Robot finger joints turn on a pivot that also holds the two halves of a segment together. This pivot serves six such joints in each hand.

- The halves have 3 mm holes. The faces on which the pivot's head and an opposite screw bear are 13.2 mm apart.
- The screw is M2 × 4 with a 4 mm head.
- Between the halves, two bronze bushes of 3 mm bore and 1.5 mm length turn on the pivot. At the finger knuckles the middle of each bush lies 2.1 mm from the middle of the hole beside it.
- The head's recess is hexagonal, 3.95 mm across flats; at the shallowest joint it is 0.9 mm deep, and nothing may stand out of it.
- Tightening must clamp the halves without pinching the joint.
- Cross load: up to 1,600 N, shared by the two bushes.
- The joint is open, in dry rooms. 6,000 a year.

At 6,000 a year, a headed pin with a thread in its end is a fastener maker's part, so I have it cold headed in bolt steel 23MnB4, quenched and tempered to class 10.9, and finished on its diameter.

The shank is 2.97 mm, a running fit in the 3 mm bushes. It is 13.15 mm long, 0.05 mm shorter than the distance between the bearing faces. The screw therefore draws the halves in by that much and then seats on the shank's end, which limits the clamping.

The head is a hexagon, 3.8 mm across flats and 0.9 mm high. It fills the recess without standing out and keeps the pivot from turning while the screw is driven. A 2 mm hexagon socket lies in it.

The M2 thread is 4.6 mm deep, longer than the screw. It leaves a ring of 3.8 mm² at that end: 800 / 3.8 = 210 MPa of shear under half the load. Bending asks more: 800 N × 2.1 mm = 1,680 N·mm, and on the ring's section modulus of 2.04 mm³ that is 820 MPa. The steel as headed would yield; class 10.9, with a yield strength of 900 MPa, holds with about 10% in hand. A small chamfer leads the shank through the bushes.

The part in build123d (millimetres):

```python
"""Knuckle barrel. A pivot with a head at one end and an M2 thread in the other. Origin under the head."""

import math
from collections import namedtuple
from build123d import *

Eye = namedtuple("Eye", "a b r")
PITCH = {1.6: 0.35, 2: 0.4, 3: 0.5}
BARREL_D = 2.97  # runs in the 3 mm bushes
HEAD_AF, HEAD_D, HEAD_H = 3.8, 4, 0.9  # low heads leave the side walls their length of bore
KNUCKLE_SEAT = 6.6
BARREL_SHORT = 0.05  # a screw draws the halves in by this much, then seats on its barrel


def outline(corners, inset=0.0):
    """The face within corners and eyes, moved in by inset."""
    if sum(p[0] * q[1] - p[1] * q[0] for p, q in zip(corners, corners[1:] + corners[:1])) < 0:
        corners = corners[::-1]
    sides, edges, ends = [], [], []
    for p, q in zip(corners, corners[1:] + corners[:1]):
        r0, r1 = (c.r if isinstance(c, Eye) else 0 for c in (p, q))
        a, b = Vector(*p[:2]), Vector(*q[:2])
        way = (b - a).normalized().rotate(Axis.Z, -math.degrees(math.asin((r1 - r0) / (b - a).length)))
        out = Vector(way.Y, -way.X)
        sides.append((a + out * (r0 - inset), way, b + out * (r1 - inset)))
    for c, (_, before, a), (b, after, _) in zip(corners, sides[-1:] + sides, sides):
        if not isinstance(c, Eye):
            turn = math.atan2(before.cross(after).Z, before.dot(after))
            tip = a + before * (-inset * math.tan(turn / 2))
            run = (c[2] - math.copysign(1, turn) * inset) * abs(math.tan(turn / 2)) if len(c) > 2 else 0
            a, b = tip - before * run, tip + after * run
        ends.append((a, b))
        edges.append([Edge.make_tangent_arc(a, before, b)] if (b - a).length > 1e-6 else [])
    lines = [Edge.make_line(p[1], q[0]) for p, q in zip(ends, ends[1:] + ends[:1])]
    return Face(Wire([e for arc, line in zip(edges, lines) for e in (*arc, line)]))


PLANES = {"x": (Plane.YZ, Vector(1, 0, 0)), "y": (Plane.XZ, Vector(0, 1, 0)), "z": (Plane.XY, Vector(0, 0, 1))}


def sketch(axis, at, corners, inset=0.0):
    """An outline across that axis: (y, z) across x, (x, z) across y, (x, y) across z."""
    plane, way = PLANES[axis]
    return Pos(way * at) * (plane * outline(corners, inset))


def drilled(at, along, d, depth, **more):
    return {"at": [round(v, 3) for v in at], "along": [round(v, 5) for v in along], "d": round(d, 2), "depth": round(depth, 2), **more}


def tapped(at, along, size, thread):
    return drilled(at, along, size - PITCH[size], thread + 1.6 * PITCH[size], tap=size, tap_depth=thread)


def bores(holes):
    """What the drills, reamers, taps and countersinks take away."""
    cuts = []
    for h in holes:
        r, depth = h.get("ream", h["d"]) / 2, h["depth"]
        wide = h.get("tap", 2 * r) / 2
        mouth = max(h.get("countersink", 0) / 2, wide)
        half = [(0, -0.4), (mouth, -0.4), *([(mouth, 0), (wide, mouth - wide)] if mouth > wide else []),
                *([(wide, h["tap_depth"]), (r, h["tap_depth"])] if "tap" in h else []), (r, depth), (0, depth + (0 if h.get("angle") == 180 else 0.6 * r))]
        cuts.append(Plane(h["at"], z_dir=h["along"]) * Solid.revolve(sketch("y", 0, half), 360, Axis.Z))
    return cuts


def barrel_length(seat):
    return 2 * seat - BARREL_SHORT


def barrel_holes(seat):
    return [tapped((0, 0, -barrel_length(seat)), (0, 0, 1), 2, 4.6)]


SOCKET_AF, SOCKET_DEEP, BARREL_LEAD = 2, 0.6, 0.12
seat = KNUCKLE_SEAT
hexagon_head = True

with BuildPart() as barrel:
    Cylinder(BARREL_D / 2, barrel_length(seat), align=(Align.CENTER, Align.CENTER, Align.MAX))
    chamfer(barrel.edges().group_by(Axis.Z)[0], BARREL_LEAD, BARREL_LEAD / 2, reference=barrel.faces().filter_by(GeomType.CYLINDER)[0])
    with BuildSketch():
        RegularPolygon(HEAD_AF / 2, 6, major_radius=False) if hexagon_head else Circle(HEAD_D / 2)
    extrude(amount=HEAD_H)
    with BuildSketch(Plane.XY.offset(HEAD_H)):
        RegularPolygon(SOCKET_AF / 2, 6, major_radius=False)
    extrude(amount=-SOCKET_DEEP, mode=Mode.SUBTRACT)
    add(bores(barrel_holes(seat)), mode=Mode.SUBTRACT)

result = barrel.part
```
